The opening of an air gripper is set by an adjustable stop on its axis, struck by the steel end of the piston rod with up to 246 N, two million times a year. From the gripper's front face inward there is a nut with an M4 × 0.5 thread from 0 to 5 mm, where a 1.5 mm nylon pellet centred at 3.4 mm presses into the screw's thread to keep it from turning, then a 10 mm bore to 10.6 mm, open to the cylinder at 7 bar; the rod's end must be stopped anywhere from 8 to 11 mm. Whoever sets it works from the front with a 2 mm hexagon key, nothing may stand out of the front face or come out under pressure, and no air may leak past; 500 a year, used dry and indoors.

Pressure pushes this screw outward, so its head sits on the cylinder side. It is 9.9 mm across, too big for the nut, and so keeps the screw captive. An O-ring in a groove 1.4 mm wide and 8.4 mm across at its floor seals the head in the 10 mm bore, and lands of 0.8 mm on each side bring the head to 3 mm.

The whole screw is 8 mm long. Wound right out, it is flush with the front and stops the rod at 8 mm. Six turns take it in by 3 mm, and three threads still engage. The screw's outer end is then 3 mm deep and, behind its chamfer, has full thread from 3.3 mm. The pellet spans 2.65 to 4.15 mm, so 0.85 mm of its 1.5 mm still grips; whether that holds the setting against the blows, an endurance run with the screw wound right in must show.

A 3.3 mm relief behind the head lets the threading tool run out. The weakest section is the thread round the socket: wound right in, it carries 246 / 5.4 = 46 MPa, which C45 takes without hardening.

The socket is 2 mm deep, broached over a pilot drilled 0.5 mm deeper for the chips. The screw is turned, then blackened against rust.

The part in OpenSCAD (millimetres):

```openscad
// Stop screw. Sets the opening over the whole stroke. M4 x 0.5; its sealed head keeps it captive.
// Origin: the head's face that the rod strikes; Z runs toward the gripper's front.

$fn = 96;

LEAD = 0.3;  // chamfer on the head's edges and the thread's end
DRILL_POINT = 140;
STATIC_CORD = 1;
STATIC_GROOVE_W = 1.4;
STATIC_GROOVE_DEPTH = 0.8;
LAND = 0.8;  // beside a groove
RING_L = 5;
STOP_D = 4;
STOP_SOCKET_AF = 2;
STOP_SINK_D = 2.7;
KEY_PLAY = 0.04;
STOP_RELIEF_D = 3.3;
STOP_RELIEF_L = 1;
STOP_SOCKET_DEPTH = 2;
STOP_PILOT_DEPTH = 2.5;  // chip room under the socket
STOP_BORE_D = 10;
STOP_HEAD_PLAY = 0.1;
STOP_GROOVE_D = STOP_BORE_D - 2 * STATIC_GROOVE_DEPTH;
STOP_HEAD_L = STATIC_GROOVE_W + 2 * LAND;
STOP_L = STOP_HEAD_L + RING_L;

function point_length(d) = d / 2 / tan(DRILL_POINT / 2);

module drilling(d, depth) {
    rotate_extrude()
        polygon([[0, 0], [d / 2, 0], [d / 2, -depth], [0, -depth - point_length(d)]]);
}

r = STOP_D / 2;
relief = STOP_RELIEF_D / 2;
head = (STOP_BORE_D - STOP_HEAD_PLAY) / 2;

module body() {
    rotate_extrude()
        difference() {
            polygon([
                [0, 0], [head - LEAD, 0], [head, LEAD],
                [head, STOP_HEAD_L - LEAD], [head - LEAD, STOP_HEAD_L],
                [relief, STOP_HEAD_L], [relief, STOP_HEAD_L + STOP_RELIEF_L],
                [r, STOP_HEAD_L + STOP_RELIEF_L],
                [r, STOP_L - LEAD], [r - LEAD, STOP_L],
                [STOP_SINK_D / 2, STOP_L], [0, STOP_L - STOP_SINK_D / 2]
            ]);
            translate([STOP_GROOVE_D / 2, LAND])
                square([STATIC_CORD, STATIC_GROOVE_W]);
        }
}

module socket() {
    translate([0, 0, -STOP_SOCKET_DEPTH])
        cylinder(h = STOP_SOCKET_DEPTH, r = (STOP_SOCKET_AF + KEY_PLAY) / 2 / cos(30), $fn = 6);
}

difference() {
    body();
    translate([0, 0, STOP_L]) {
        drilling(STOP_SOCKET_AF, STOP_PILOT_DEPTH);
        socket();
    }
}
```
